- Connects a reducer in a robot's elbow to the forearm in front of it. The shaft carries its torque: 44 N m peak, reversing. The forearm has its own bearing, 86 mm in front of the reducer's face, but is bolted fast to the shaft, which therefore takes a share of its bending. With the payload lifted at 2 g that is 210 N × 0.449 m = 94 N m at the bearing, and about 140 N m with the weight of forearm and wrist.
- Datum: the reducer's output face, z = 0, positive forward.
- Reducer: output 57 mm across, central recess 36 mm wide and 2.3 mm deep, six M4 threads on a 48 mm circle. In that recess, 2 mm down, lies the 26 mm flange of a loose cable tube, which must not escape.
- Forearm: recess 40 H7, 2 mm deep, floor at z = 84. Six M5 screws on a 31 mm circle reach 8 mm past that floor into the shaft; a 3 mm dowel on the same circle sets the angle.
- Cables and couplings up to 11 mm across, in a bundle of 12 mm, pass through the middle.
- The shaft enters with the reducer through a 62 mm hole.
- Yearly number: 200.

Torque alone asks little of this shaft. A tube of 40 mm with a 20 mm bore sees 44,000 × 20 / 235,600 = 3.7 MPa. If all the bending went through it and none through the forearm's bearing, that would add 140,000 × 20 / 117,800 = 24 MPa, still little for aluminium. Its ends decide the material. The M5 threads lie in a 10 mm wall with only 2 mm of metal outside them, and each screw must hold 44 / (6 × 0.0155) = 473 N by friction, or 3.2 kN of clamping at 0.15. The bending can take another 140 / (3 × 0.0155) = 3.0 kN off the outermost screw; an M5 screw of class 8.8 clamps with about 7 kN, which covers both. 7075-T6 gives strong threads at low weight; they are 10 mm deep for the 8 mm of screw.

The 20 mm bore passes the cables and is smaller than the tube's 26 mm flange, so the shaft's 2 mm spigot traps that tube as it enters the reducer. A flange 57 mm across and 6 mm thick takes the six M4 screws and still passes the 62 mm hole.

Spigot and front end are 0.04 mm under their recesses and centre the two links on each other. It is turned from bar, drilled from both ends and anodised.

The part in FreeCAD (millimetres):

```python
"""J4 shaft."""

import math
import FreeCAD as App
import Part
from FreeCAD import Vector

LEAD_IN = 0.5
PLAY = 0.04


def polar(r, angle):
    return r * math.cos(math.radians(angle)), r * math.sin(math.radians(angle))


def ring_of(d, count):
    """Evenly spaced spots on a circle; they straddle the x axis."""
    return [polar(d / 2, 180 / count + 360 * k / count) for k in range(count)]


PITCH_OF = {3: 0.5, 4: 0.7, 5: 0.8, 6: 1, 8: 1.25}
CLEAR = {3: 3.4, 4: 4.5, 5: 5.5, 6: 6.6, 8: 9, 10: 11}
DOWEL = (3, 8, 5)
J4_REDUCER_RING, J4_REDUCER_REACH, J4_REDUCER_TAPS = 57, 30, (48, 6, 4)  # taps: circle, count, thread
RECESS = 2  # the length of the spigot, and the depth of the forearm's recess
J4_SEAT = -38
J4_BEARING_X = 74
J4_SHAFT_D, J4_SHAFT_BORE, J4_SHAFT_FLANGE, J4_SHAFT_PILOT, J4_SHAFT_TAPS = 40, 20, 6, 36, (31, 6, 5)


def spun(profile):
    """The solid of a half section (r, z) about z."""
    points = [Vector(r, 0, z) for r, z in profile]
    face = Part.Face(Part.makePolygon(points + points[:1]))
    return face.revolve(Vector(0, 0, 0), Vector(0, 0, 1), 360)


DRILL_POINT = 140


def tip(radius):
    return radius / math.tan(math.radians(DRILL_POINT / 2))


def tapped(thread, depth, above=1):
    r, pitch = thread / 2, PITCH_OF[thread]
    core, full = r - pitch / 2, depth + 3 * pitch
    return spun([(0, above), (r, above), (r, -depth), (core, -depth), (core, -full), (0, -full - tip(core))])


def reamed(d, depth, above=1):
    r = d / 2
    return spun([(0, above), (r, above), (r, -depth), (0, -depth - tip(r))])


def broken(profile, size=LEAD_IN):
    """An anticlockwise half section with its outer corners chamfered."""
    out = []
    for before, here, after in zip(profile[-1:] + profile, profile, profile[1:] + profile[:1]):
        corner = Vector(*here, 0)
        a, b = corner - Vector(*before, 0), Vector(*after, 0) - corner
        cut = min(size, a.Length / 3, b.Length / 3)
        a.normalize()
        b.normalize()
        if a.cross(b).z > 0.99:
            out += [(p.x, p.y) for p in (corner - a * cut, corner + b * cut)]
        else:
            out.append(here)
    return out


ROOT_PIN = (J4_SHAFT_TAPS[0] / 2, 0)
J4_OUTPUT = J4_SEAT + J4_REDUCER_REACH
J4_SHAFT_LENGTH = J4_BEARING_X + RECESS - J4_OUTPUT
J4_SHAFT = broken([
    (J4_SHAFT_BORE / 2, -RECESS),
    ((J4_SHAFT_PILOT - PLAY) / 2, -RECESS),
    ((J4_SHAFT_PILOT - PLAY) / 2, 0),
    (J4_REDUCER_RING / 2, 0),
    (J4_REDUCER_RING / 2, J4_SHAFT_FLANGE),
    ((J4_SHAFT_D - PLAY) / 2, J4_SHAFT_FLANGE),
    ((J4_SHAFT_D - PLAY) / 2, J4_SHAFT_LENGTH),
    (J4_SHAFT_BORE / 2, J4_SHAFT_LENGTH),
])

# bolt holes
cuts = [Part.makeCylinder(CLEAR[4] / 2, J4_SHAFT_FLANGE + 1.5, Vector(x, y, -1))
        for x, y in ring_of(*J4_REDUCER_TAPS[:2])]

# forearm threads
thread = tapped(J4_SHAFT_TAPS[2], 10)
cuts += [thread.translated(Vector(x, y, J4_SHAFT_LENGTH)) for x, y in ring_of(*J4_SHAFT_TAPS[:2])]

# dowel hole
cuts.append(reamed(DOWEL[0], DOWEL[2]).translated(Vector(*ROOT_PIN, J4_SHAFT_LENGTH)))

result = spun(J4_SHAFT).cut(cuts)
Part.show(result)
```
